Four insulating housings, 128 x 72 mm and together 96 mm deep, stand on the chassis of a changeover switch, and this part embraces the outer end of their stack. From the centre of the stack's rear face, that end lies at x 64 mm, and two M4 tie screws come through the chassis at x 58.5, y ±28.5 mm into nuts, 3.2 mm high, that lie loose in 5 mm deep pockets in the front face and must stay there until the screws reach them. At the other end a 1.52 mm layer lifts the stack off the chassis, and this end must sit level with it; the load is the clamp of the two screws, the cabinet is indoors at up to 40 °C, and 1,500 are needed a year.

A folded C of DC01 sheet, laser cut and powder coated black, does both jobs here. Its gauge is 1.52 mm, so the rear leg under the stack lifts this end exactly as far as the other.

The rear leg has two 4.5 mm holes for the tie screws, which clamp it between chassis and housings. No other fastener is needed. The holes end 3.25 mm before the bend, so folding doesn't distort them.

The front leg reaches over the nut pockets. A loose nut can rise 2.6 mm before it meets the leg, and 2.4 mm of it is then still in the pocket, so it can neither fall out nor turn.

Between the legs there is 96.8 mm, 0.8 mm more than the stack, so the bracket slips on from the side even if the mouldings come out slightly thick. The web stands 1.2 mm off the stack's end, which keeps the housings' edges clear of the 1.2 mm bend radius.

The part in FreeCAD (millimetres):

```python
"""End bracket. The origin lies 18.52 mm behind the centre of the stack's rear face; z points to the front."""

import FreeCAD as App
import Part
from FreeCAD import Vector

MEDIUM = 1.52
BEND = 1.2
CHASSIS_Z = 17
SHELL_LENGTH = 128
SHELL_WIDTH = 72
SHELL_DEPTH = 24
STACK_Z = CHASSIS_Z + MEDIUM
STACK_TOP = STACK_Z + 4 * SHELL_DEPTH
TIE_X = 58.5
TIE_Y = 28.5


def fillet_bends(shape, x, radius):
    """Round the edges that run across the full width at this x."""
    edges = [e for e in shape.Edges
             if abs(e.CenterOfMass.x - x) < 1e-4 and abs(e.CenterOfMass.y) < 1e-4]
    return shape.makeFillet(radius, edges)


web = SHELL_LENGTH / 2 + BEND + MEDIUM / 2
rear, front = STACK_Z - MEDIUM / 2, STACK_TOP + 0.8 + MEDIUM / 2  # slips over the stack
half = MEDIUM / 2

section = [
    (web - 15, rear - half),
    (web + half, rear - half),
    (web + half, front + half),
    (web - 12, front + half),
    (web - 12, front - half),
    (web - half, front - half),
    (web - half, rear + half),
    (web - 15, rear + half),
]
points = [Vector(x, -SHELL_WIDTH / 2, z) for x, z in section]
profile = Part.Face(Part.makePolygon(points + points[:1]))
bracket = profile.extrude(Vector(0, SHELL_WIDTH, 0))

bracket = fillet_bends(bracket, web - half, BEND)
bracket = fillet_bends(bracket, web + half, BEND + MEDIUM)

for y in (-TIE_Y, TIE_Y):
    bracket = bracket.cut(Part.makeCylinder(4.5 / 2, MEDIUM, Vector(TIE_X, y, CHASSIS_Z)))

result = bracket
Part.show(result)
```
